This part closes the top of a laboratory robot cabinet, keeps hands out and carries only its own weight; 25 are needed a year. The frame below is 1,400 x 1,000 mm outside, with flush 45 mm members round the rim and one from front to back along the middle, each with a 10 mm slot for nuts along the middle of its top; measured from its centre, tapped M8 holes stand at x ±677.5 and y ±432.5 mm. Two door locks must be freed from above with a key when power fails; their 8 mm key sockets lie below at x ±95, y -431 mm, the front being negative, and the surface is wiped with alcohol disinfectant.

With no load but its own weight, a flat sheet is enough. I use 2 mm 5052-H32, laser-cut and anodised for wiping, with bare metal under the screw heads to earth it. The middle member leaves clear spans of about 632 mm. A simple strip of that length sags about 2 mm under its own weight, so no folds or ribs are needed.

The sheet matches the frame at 1,400 x 1,000 mm, with 3 mm corner radii. At 7.5 kg, one person can lift it off.

Four 9 mm holes take M8 screws into the frame's corners. Two 10 mm holes over the lock sockets let the 8 mm release key through without removing the roof. The edges are broken after cutting, because hands meet them during fitting and cleaning.

Fourteen 6.6 mm holes take M6 screws into slot nuts in the rim, to keep hands out: at x 0, ±280 and ±560 mm on y ±477.5 mm, and at y ±144 mm on x ±677.5 mm. The corner screws alone stand 1,355 mm apart along the front and back, and about 16 N would lift the middle of a 200 mm wide edge strip by 40 mm, its own weight included. Between screws at most 289 mm apart, the same pull lifts the strip by less than 1 mm, and 100 N by about 5 mm.

The model, in build123d:

```python
"""Roof."""

import math
from build123d import *

CELL_W = 1400
CELL_D = 1000
P = 45  # module of the slotted profile
SIDE_X = CELL_W / 2 - P / 2
SWITCH_X = 95
LOCK_BOLT_OUT = 24
ROOF_T = 2
CLEAR = {2.5: 2.9, 3: 3.4, 4: 4.5, 5: 5.5, 6: 6.6, 8: 9, 10: 11}
CUT, ON_END = Mode.SUBTRACT, (Align.CENTER, Align.CENTER, Align.MIN)


def corners(dx, dy, x=0, y=0):
    return [(x + a * dx, y + b * dy) for a in (-1, 1) for b in (-1, 1)]


def boss(d, z0, z1, spots=((0, 0),), mode=Mode.ADD):
    with Locations(*[(x, y, min(z0, z1)) for x, y in spots]):
        Cylinder(d / 2, abs(z1 - z0), align=ON_END, mode=mode)


def bore(d, z0, z1, spots=((0, 0),)):
    boss(d, z0, z1, spots, CUT)


def prism(sketch, z0, z1, mode=Mode.ADD, taper=0, plane=Plane.XY):
    extrude(plane.offset(z0) * sketch, amount=abs(z1 - z0), dir=plane.z_dir * math.copysign(1, z1 - z0), taper=taper, mode=mode)


def outline(points):
    """A polygon; a third number rounds that corner."""
    with BuildSketch(mode=Mode.PRIVATE) as s:
        turn = sum(a[0] * b[1] - b[0] * a[1] for a, b in zip(points, [*points[1:], points[0]]))
        Polygon(*[p[:2] for p in points[:: 1 if turn > 0 else -1]], align=None)
        for r in {p[2] for p in points if len(p) > 2}:
            fillet([v for v in s.vertices() if any(p[2:] == (r,) and math.dist(p[:2], (v.X, v.Y)) < 1e-5 for p in points)], r)
    return s.sketch


def rounded(x0, x1, y0, y1, r):
    return outline([(x0, y0, r), (x1, y0, r), (x1, y1, r), (x0, y1, r)])


def centred(w, h, r, x=0, y=0):
    return rounded(x - w / 2, x + w / 2, y - h / 2, y + h / 2, r)


ROOF_SCREWS = corners(SIDE_X, CELL_D / 2 - 1.5 * P)
RIM_SCREWS = [(x, s * (CELL_D - P) / 2) for s in (-1, 1) for x in (-560, -280, 0, 280, 560)] + corners(SIDE_X, 144)

with BuildPart() as part:
    prism(centred(CELL_W, CELL_D, 3), 0, ROOF_T)
    bore(CLEAR[8], 0, ROOF_T, ROOF_SCREWS)
    bore(CLEAR[6], 0, ROOF_T, RIM_SCREWS)  # into slot nuts, so that no edge can be lifted for a hand
    bore(10, 0, ROOF_T, [(s * SWITCH_X, P + LOCK_BOLT_OUT - CELL_D / 2) for s in (-1, 1)])  # for the key that frees a lock without power

result = part.part
```
